Seat between a robot's cast base and its welded pedestal.

- Datum: centre of the upper face; lengths run front to rear.
- Above: a base foot of 430 × 370 mm, held by four M20 bolts at ±185 lengthwise and ±155 across. The bolts reach 26 mm below the datum face.
- Two 12 mm pins locate the base, 105 mm behind centre and ±155 across. Each stands 12 mm proud.
- Below: the pedestal's top, 744 × 444 mm and uneven from welding, with M16 threads at ±238 lengthwise and 0 and ±110 across.
- Cable plugs hang over the rear edge, so nothing may stand above the upper face outside the foot.
- Crash load: 6.2 kN m of tipping, 6.7 kN m of twist.
- Indoors; 1,500 a year.

A welded top is not flat enough for a robot base, so this plate supplies the true face. It must not be pulled down onto the unevenness: over a crown of 1 mm, 14 kN from each of the six M16 screws would bend it to the top's shape. Gaps at the screws are therefore shimmed before these are tightened. It is S235, plasma-cut to 520 × 400 with 20 mm corners, then milled. The M20 threads are cut first. For milling, screws from below hold the plate by them, so no clamp or screw head stands in the cutter's way.

The bolts set the thickness of 30 mm. An M20 bolt gets 26 mm of thread, and tipping adds only 6.2 kN m / 0.31 m / 2 = 10 kN to each of two bolts. The M16 heads sink into counterbores 17 mm deep and end 1 mm below the face, with 13 mm of steel under them. Their counterbores begin 225 mm from the centre, just outside the foot.

The pins sit in blind reamed holes 12 mm deep, so they cannot drop through.

CAD program (CadQuery, mm):

```python
"""Adapter plate. The origin lies in the upper face, 45 mm in front of its centre; x points to the front, z up."""

import cadquery as cq

CLEAR = {3: 3.4, 4: 4.5, 5: 5.5, 6: 6.6, 8: 9, 10: 11, 12: 13.5, 16: 17.5, 20: 22}
ADAPTER_L, ADAPTER_W, ADAPTER_T = 520, 400, 30
BASE_X = -45
ADAPTER_BOLTS = [(BASE_X + x, y) for x in (-238, 238) for y in (-110, 0, 110)]
ADAPTER_TAPS = [(BASE_X + x, y) for x in (-185, 185) for y in (-155, 155)]
ADAPTER_PINS = [(-150, y) for y in (-155, 155)]

plate = (
    cq.Workplane("XY")
    .center(BASE_X, 0)
    .rect(ADAPTER_L, ADAPTER_W)
    .extrude(-ADAPTER_T)
    .edges("|Z")
    .fillet(20)
)

# bolts, sunk into the upper face
plate = (
    plate.faces(">Z")
    .workplane(origin=(0, 0, 0))
    .pushPoints(ADAPTER_BOLTS)
    .cboreHole(CLEAR[16], 26, 17)
)

# tapped through
plate = (
    plate.faces(">Z")
    .workplane(origin=(0, 0, 0))
    .pushPoints(ADAPTER_TAPS)
    .hole(20)
)

# reamed, with the drilled hole 1 mm deeper
plate = (
    plate.faces(">Z")
    .workplane(origin=(0, 0, 0))
    .pushPoints(ADAPTER_PINS)
    .cboreHole(12 - 0.2, 12, 12, depth=12 + 1)
)

result = plate
```
